A floating bumper tube runs along the outside of a robot's plastic nose. This part hangs one of the tube's guides on the shell. Heights are from the tube's axis.

- The guide has an upright socket 20.2 mm across, whose 26 mm top face is at 21 mm. The tube below may float up to 13.1 mm and must not be touched.
- The shell is 3 mm thick. Its lower edge is at 27 mm, where its outer face lies 22.4 mm inboard of the tube's axis; going up, it leans inboard by 3 degrees.
- The shell has two holes for 4.2 mm tapping screws from inside, at 38 and 54 mm, in line with the socket.
- A boot on the bumper can put 100 N straight down on one guide.
- It sees birds, litter and washdown, so no ledges that hold dirt and no sharp edges.
- 200 a year.

The load is small but sits 22.4 mm off the shell, so it tries to peel the top away. About the shell's lower edge, 100 N × 22.4 mm puts roughly 70 N on the upper screw, which a tapping screw in nylon holds.

I print it in PA12 powder: the shape is hollow and leaning, and 200 a year doesn't pay for a mould. It is a 32 mm round post with a domed top at 69 mm, so dirt slides off. The back is cut to the shell's 3 degrees and left open, with 2 mm walls, which saves powder and lets them cool evenly.

The floor is thicker than the walls, because the shell covers the open back only from 27 mm. Over a 2 mm floor the hollow would start at 23 mm, and a slot 4 mm high and 26 mm wide would let litter and washwater in onto the floor. So the hollow starts at 28 mm, over a floor 7 mm thick, which takes 4 g more nylon. At the shell's lower edge the back is cut 22.4 mm from the tube's axis, where the shell's face lies: cut at an even 22 mm, it would stand 0.4 mm off the shell.

Inside, two 9 mm bosses take the screws in 3.3 mm pilot holes, and 2 mm webs tie bosses and walls together.

Below, a 20 mm plug goes 7.5 mm into the guide's socket and is glued. It ends at 13.5 mm, 0.4 mm above the tube's highest position.

CAD program (CadQuery, mm):

```python
"""Clip. The dark post that hangs a guide (tee) of the bumper tube on the nose; hollow from behind."""

import math
import cadquery as cq


def sin(degrees):
    return math.sin(math.radians(degrees))


def cos(degrees):
    return math.cos(math.radians(degrees))


PILOT = {2.9: 2.2, 3.5: 2.7, 4.2: 3.3}  # for tapping screws in plastics
DRAFT = 3
TUBE_OFF = 22.4  # from the tube's axis to the shell's face at its lower edge
TUBE_DROP = 27
TEE_TOP = 21
CLIP_D = 32
CLIP_H = 69
CLIP_SCREW_Z = (38, 54)
PRINT_WALL = 2


def span(x0, x1, y0, y1, z0, z1):
    return cq.Workplane("XY", origin=((x0 + x1) / 2, (y0 + y1) / 2, (z0 + z1) / 2)).box(x1 - x0, y1 - y0, z1 - z0)


crown = CLIP_H - CLIP_D / 2


def domed_post(r, low):
    """A round post with a domed top, carried on toward the shell."""
    post = (
        cq.Workplane("XZ")
        .moveTo(0, low)
        .lineTo(r, low)
        .lineTo(r, crown)
        .threePointArc((r * cos(45), crown + r * sin(45)), (0, crown + r))
        .close()
        .revolve(360, (0, 0, 0), (0, 1, 0))
    )
    half = r - 1
    arm = (
        cq.Workplane("XZ")
        .moveTo(-half, low)
        .lineTo(half, low)
        .lineTo(half, crown)
        .threePointArc((0, crown + half), (-half, crown))
        .close()
        .extrude(TUBE_OFF + 5)
    )
    return post.union(arm)


# the shell's face, looking out of the clip, with its y up the slope
face = cq.Workplane(cq.Plane(origin=(0, -TUBE_OFF, TUBE_DROP), xDir=(1, 0, 0), normal=(0, -cos(DRAFT), -sin(DRAFT))))
CLIP_SCREWS = [(0, (z - TUBE_DROP) / cos(DRAFT)) for z in CLIP_SCREW_Z]

clip = domed_post(CLIP_D / 2, TEE_TOP)
# the hollow starts behind the shell, which shuts it
clip = clip.cut(domed_post(CLIP_D / 2 - PRINT_WALL, TUBE_DROP + 1))

clip = (
    clip.union(cq.Workplane("XY", origin=(0, 0, TEE_TOP - 7.5)).circle(20 / 2).extrude(7.5))
    .union(face.workplane(offset=1).pushPoints(CLIP_SCREWS).circle(9 / 2).extrude(-18 - 1))
    .union(span(-1, 1, -TUBE_OFF - 5, 11, TEE_TOP + 1, crown + 9))
    .union(span(-CLIP_D / 2 + 2, CLIP_D / 2 - 2, -TUBE_OFF - 5, -TUBE_OFF + 6, crown - 8, crown - 6))
)

# trim to the shell's face, then drill the pilot holes
clip = clip.cut(face.rect(200, 200).extrude(20))
clip = clip.cut(face.workplane(offset=1).pushPoints(CLIP_SCREWS).circle(PILOT[4.2] / 2).extrude(-16 - 1))

result = clip
```
